Swarf and coolant must be kept from the slides of a three-jaw gripper while its jaws move 6 mm outward, 60 times a minute. Heights are from the jaws' finger seats. Each jaw, centred at radius 30 mm when closed, has a groove 3 to 5 mm up whose floor measures 21.6 x 7.6 mm with 1.5 mm corners. The jaws' outer ends, 18 mm wide from 15.5 mm up, go from radius 42 to 48 mm, up to 24.5 mm high, their upper outer edges chamfered by 1 mm. Their guide is 84 mm across up to a shoulder at 31 mm; above it a 74 mm neck, 3 mm long, ends at the cylinder body. A plate on the guide's front has its face at 10.3 mm; its three screw heads, 5.7 mm across, at radius 28.5 mm and 36° round from each jaw, come down to 8.6 mm. No jaw may lose more than about 10 N to this part, which must go on and off by hand. The yearly number is 1,000.

Neighbouring jaws part by 6 x √3 = 10.4 mm, so a flat face would have to stretch far. The face is 1 mm thick instead, with an arched fold round each window, 5.2 mm high and holding 8 mm of spare length. The pull on an open jaw is estimated at 9 N, to be tested.

Chloroprene stands oil and coolant splashes. It is compression moulded in a cavity, a top plate and a loose core, because the rim hooks inward; the rim stretches to come off the core.

Each window is moulded 20 x 6.6 mm with a bead 4 mm wide and 2.3 mm thick. In its groove the bead sits stretched by a tenth and squeezed by 0.3 mm, and so travels with the jaw. The rim is moulded at 72.6 mm for the 74 mm neck. The skirt is 88 mm across at the rim and 86.6 mm at the face, its wall thinning from 1.9 to 1.3 mm, with three lobes on a 103 mm circle that make room for the open jaws.

The part in FreeCAD (millimetres):

```python
"""Dust cover, from its face, which lies 3 mm above the jaws' finger seats; +z points to the cylinder body, +x to a jaw."""

import math
import FreeCAD as App
import Part
from FreeCAD import Vector

BOLT_ANGLES = (60, 180, 300)
BODY_D = 74
NECK_L = 3
PAD_R = 30
PAD_L = 24
PAD_W = 10
BEAD_H = 2
BEAD_DEPTH = 1.2
BEAD_CORNER = 1.5
COVER_D, COVER_H, COVER_TAPER, RIM_ROUND, FACE_ROUND = 88, 31, 0.7, 2, 2.8
COVER_WALL, COVER_FACE = 2, 1
LOBE_D, LOBE_FLANK, LOBE_ROOT_Z, LOBE_TIP_Z = 103, 36, 25, 22
LOBE_CORNER, LOBE_EDGE, LOBE_BLEND = 4, 2.5, 1.5
FOLD_AT, FOLD_R, FOLD_SPAN, FOLD_W, FOLD_H, FOLD_CREST, FOLD_FOOT = 11, 35, 104, 3, 5.2, 1.3, 1.5
BEAD_W, BEAD_SQUEEZE = 4, 0.3  # the thick hoop round each window
RIM_GRIP, END_GRIP, SIDE_GRIP = 0.7, 0.8, 0.5  # moulded so much tighter than it sits: on the guide's neck, and at a window's ends and sides, which stretches its bead by a tenth
ORIGIN, Z_AXIS = Vector(0, 0, 0), Vector(0, 0, 1)


def half_section(points):
    """A face in the XZ plane through (diameter, z) points."""
    corners = [Vector(d / 2, 0, z) for d, z in points]
    return Part.Face(Part.makePolygon(corners + corners[:1]))


def turned(points):
    """The half section revolved about z, with its seam at a bolt, clear of the lobes."""
    section = half_section(points).rotated(ORIGIN, Z_AXIS, BOLT_ANGLES[0])
    return section.revolve(ORIGIN, Z_AXIS, 360)


def at_jaws(shape, distance):
    """Three copies of a shape, each moved out by the distance towards a jaw."""
    moved = shape.translated(Vector(distance, 0, 0))
    return [moved.rotated(ORIGIN, Z_AXIS, angle) for angle in (0, 120, 240)]


def polar(r, angle, z=0):
    a = math.radians(angle)
    return Vector(r * math.cos(a), r * math.sin(a), z)


def arc_slot(r, start, end, width):
    """A round-ended slot along an arc about the origin."""
    half = width / 2
    start_cap = polar(r, start) + polar(half, start - 90)
    end_cap = polar(r, end) + polar(half, end + 90)
    middle = (start + end) / 2
    arcs = [
        Part.Arc(polar(r + half, start), polar(r + half, middle), polar(r + half, end)),
        Part.Arc(polar(r + half, end), end_cap, polar(r - half, end)),
        Part.Arc(polar(r - half, end), polar(r - half, middle), polar(r - half, start)),
        Part.Arc(polar(r - half, start), start_cap, polar(r + half, start)),
    ]
    return Part.Face(Part.Wire([arc.toShape() for arc in arcs]))


def rounded_block(length, width, height, corner):
    """A block on the XY plane, centred on z, with rounded upright edges."""
    block = Part.makeBox(length, width, height, Vector(-length / 2, -width / 2, 0))
    upright = [e for e in block.Edges if abs(e.CenterOfMass.z - height / 2) < 0.01]
    return block.makeFillet(corner, upright)


def radius(edge):
    """The distance of an edge's midpoint from the z axis."""
    middle = edge.discretize(3)[1]
    return math.hypot(middle.x, middle.y)


def cover_form(wall, bottom, top):
    """The cover's skin, or with a wall the room inside it: a drum with three lobes, and three arched folds in its face."""
    drum, tip, root = COVER_D / 2 - wall, LOBE_D / 2 - wall, LOBE_FLANK - wall + 1
    fall = (LOBE_ROOT_Z - LOBE_TIP_Z) / (LOBE_D / 2 - COVER_D / 2)
    shoulder = lambda r: (2 * r, LOBE_ROOT_Z - 0.8 * wall - fall * (r - COVER_D / 2))

    lobes = turned([(2 * root, bottom), (2 * tip, bottom), shoulder(tip), shoulder(root)])
    triangle = Part.makePolygon([polar(2 * (LOBE_FLANK - wall), angle, bottom) for angle in (0, 120, 240, 0)])
    lobes = lobes.common(Part.Face(triangle).extrude(Vector(0, 0, COVER_H)))
    corners = [e for e in lobes.Edges if e.BoundBox.ZLength > 0.99 * e.Length and radius(e) > drum]
    lobes = lobes.makeFillet(LOBE_CORNER - wall, corners)
    upper = [e for e in lobes.Edges if radius(e) > root + 1 and min(v.Z for v in e.Vertexes) > bottom + 1]
    lobes = lobes.makeFillet(LOBE_EDGE - wall, upper)

    fold = arc_slot(FOLD_R, 180 - FOLD_SPAN / 2, 180 + FOLD_SPAN / 2, FOLD_W + 2 * bottom)
    fold = fold.extrude(Vector(0, 0, FOLD_H + bottom))
    crest = [e for e in fold.Edges if e.CenterOfMass.z > FOLD_H + bottom - 0.01]
    fold = fold.makeFillet(FOLD_CREST + bottom, crest)

    form = turned([(0, bottom), (2 * drum - (0 if wall else 2 * COVER_TAPER), bottom), (2 * drum, top), (0, top)])
    form = form.fuse(lobes).removeSplitter()
    if not wall:
        blend = [
            e for e in form.Edges
            if drum - COVER_TAPER < radius(e) < drum and e.CenterOfMass.z > 1 and max(v.Z for v in e.Vertexes) < top - 1
        ]
        form = form.makeFillet(LOBE_BLEND, blend)
        form = form.makeFillet(RIM_ROUND, [e for e in form.Edges if e.CenterOfMass.z > top - 0.01])
    face = min(form.Faces, key=lambda f: f.CenterOfMass.z)
    form = form.makeFillet(FACE_ROUND - wall, face.Edges)
    form = form.cut(at_jaws(fold, FOLD_AT + FOLD_R))
    face = min(form.Faces, key=lambda f: f.CenterOfMass.z)
    outline = face.OuterWire
    feet = [e for w in face.Wires if not w.isSame(outline) for e in w.Edges]
    return form.makeFillet(FOLD_FOOT - bottom, feet)


window = (PAD_L - 2 * (BEAD_DEPTH + END_GRIP), PAD_W - 2 * (BEAD_DEPTH + SIDE_GRIP))
bead_top = BEAD_H + BEAD_SQUEEZE

cover = cover_form(0, 0, COVER_H)
cover = cover.cut(cover_form(COVER_WALL, COVER_FACE, COVER_H - NECK_L))
cover = cover.cut(Part.makeCylinder(BODY_D / 2 - RIM_GRIP, NECK_L, Vector(0, 0, COVER_H - NECK_L)))
bead = rounded_block(window[0] + 2 * BEAD_W, window[1] + 2 * BEAD_W, bead_top, BEAD_CORNER + BEAD_W)
cover = cover.fuse(at_jaws(bead, PAD_R)).removeSplitter()
opening = rounded_block(window[0], window[1], bead_top, BEAD_CORNER)
cover = cover.cut(at_jaws(opening, PAD_R))

result = cover
Part.show(result)
```
